Two of these levers, one at each end of a book cradle, raise and lower a bar under the book's spine; 120 a year. From the pivot, a 5 mm pin fixed in an upright end plate, the bar is 20 mm wide, centred 68 mm toward the gutter, and seated 1 mm below the pivot. The lever swings from 5° down to 16° up. At the front, an M6 clamp stud enters from the end plate's side, 68 mm out and 8 mm down, and must hold the whole 170 N of a heavy book; a 1 mm friction washer lies between lever and plate. A 10 mm round rack crosses at right angles to the pin, its axis 1 mm below the pivot and 30 mm inward from the lever's outer face. The bar ends 37 mm inward from that face, so the rack passes between the pivot and the bar's seat.

The rack lies between the pin and the bar, so the lever has to straddle it. I mill a fork from a 6061 block: two 6 mm cheeks with a 31 mm slot between them, joined by a bridge over the pivot. The outer cheek turns on the pin and takes the clamp's M6 thread; the inner one carries the bar on two M3 screws.

The bridge is 20 mm long and 14 mm high, and starts 8 mm above the pivot. At 16° its corner comes down to 4.9 mm, which still clears the top of the rack, at 4 mm, by 0.9 mm.

At the front, the load goes in at one cheek and out at the other, so the bridge is twisted by 170 N x 68 mm = 11.6 N m. On 20 x 14 mm that gives about 13 MPa, far below what 6061-T6 bears. Both cheeks have the same pin hole and bar threads, so one part serves both ends of the cradle.

CAD program (OpenSCAD, mm):

```openscad
// Spine rocker.
// A fork over the rack: the outer cheek turns on the pin, the inner one carries the bar. The origin is its pivot.

$fn = 96;
EPS = 0.01;

M3_PITCH = 0.5;
LEAD_IN = 0.4;
ROCKER_PIVOT = [62, 100];
ROCKER_KNOB = [-6, 92];
ROCKER_T = 6;
SPINE_X = -6;
SPINE_Z = 99;
SPINE_BAR = 20;
ROCKER_SLOT = 31;
ROCKER_BRIDGE = [20, 8, 22];

ROCKER_W = ROCKER_SLOT + 2 * ROCKER_T;
ROCKER_ARM = ROCKER_KNOB - ROCKER_PIVOT;
SPINE_SCREWS = [-6.5, 6.5];

left = SPINE_X - SPINE_BAR / 2 - ROCKER_PIVOT[0];
seat = SPINE_Z - ROCKER_PIVOT[1];
bottom = ROCKER_ARM[1] - 7;
half = ROCKER_BRIDGE[0] / 2;
under = ROCKER_BRIDGE[1];
top = ROCKER_BRIDGE[2];

corners = [
    [left, bottom, 4],
    [ROCKER_ARM[0] + 12, bottom, 10],
    [half, -8, 5],
    [half, top, 3],
    [-half, top, 3],
    [-half, 3, 5.5],
    [left + SPINE_BAR + 4, seat],
    [left, seat]
];

function xy(p) = [p[0], p[1]];
function unit(v) = v / norm(v);

// The arc of radius r that rounds corner p between its neighbours a and b.
function rounded(a, p, b, r) =
    let (
        u = unit(a - p),
        v = unit(b - p),
        h = acos(u * v) / 2,
        centre = p + unit(u + v) * r / sin(h),
        from = p + u * r / tan(h) - centre,
        start = atan2(from[1], from[0]),
        sweep = sign(cross(p - a, b - p)) * (180 - 2 * h),
        steps = max(2, ceil(abs(sweep) * $fn / 360))
    )
    [for (i = [0 : steps])
        let (angle = start + sweep * i / steps)
        centre + r * [cos(angle), sin(angle)]];

// A polygon through corners [u, v], or [u, v, radius] where they are rounded.
module outline(corners) {
    n = len(corners);
    polygon([
        for (i = [0 : n - 1])
            let (c = corners[i])
            each (len(c) > 2
                ? rounded(xy(corners[(i + n - 1) % n]), xy(c), xy(corners[(i + 1) % n]), c[2])
                : [c])
    ]);
}

// Holes go down from their mouth at the origin.
module drilled(d, depth) {
    translate([0, 0, -depth])
        cylinder(d = d, h = depth + EPS);
}

module tapped_blind(m, depth, pitch) {
    drilled(m, depth);
    drilled(m - pitch, depth + 3.5 * pitch);
}

// H7, with a lead-in.
module reamed(d, depth) {
    drilled(d, depth);
    translate([0, 0, -LEAD_IN])
        cylinder(r1 = d / 2, r2 = d / 2 + LEAD_IN + EPS, h = LEAD_IN + EPS);
}

module spine_rocker() {
    difference() {
        rotate([90, 0, 0])
            linear_extrude(ROCKER_W, center = true)
                outline(corners);

        translate([left - EPS, -ROCKER_SLOT / 2, bottom - EPS])
            cube([half - left + 2 * EPS, ROCKER_SLOT, under - bottom + EPS]);

        for (side = [-1, 1])
            translate([0, side * ROCKER_W / 2, 0])
                rotate([-side * 90, 0, 0])
                    reamed(5.05, ROCKER_T + EPS);

        translate([ROCKER_ARM[0], -ROCKER_W / 2, ROCKER_ARM[1]])
            rotate([90, 0, 0])
                drilled(6, ROCKER_T + EPS);

        for (x = SPINE_SCREWS, side = [-1, 1])
            translate([SPINE_X + x - ROCKER_PIVOT[0], side * (ROCKER_W - ROCKER_T) / 2, seat])
                tapped_blind(3, 7, M3_PITCH);
    }
}

spine_rocker();
```
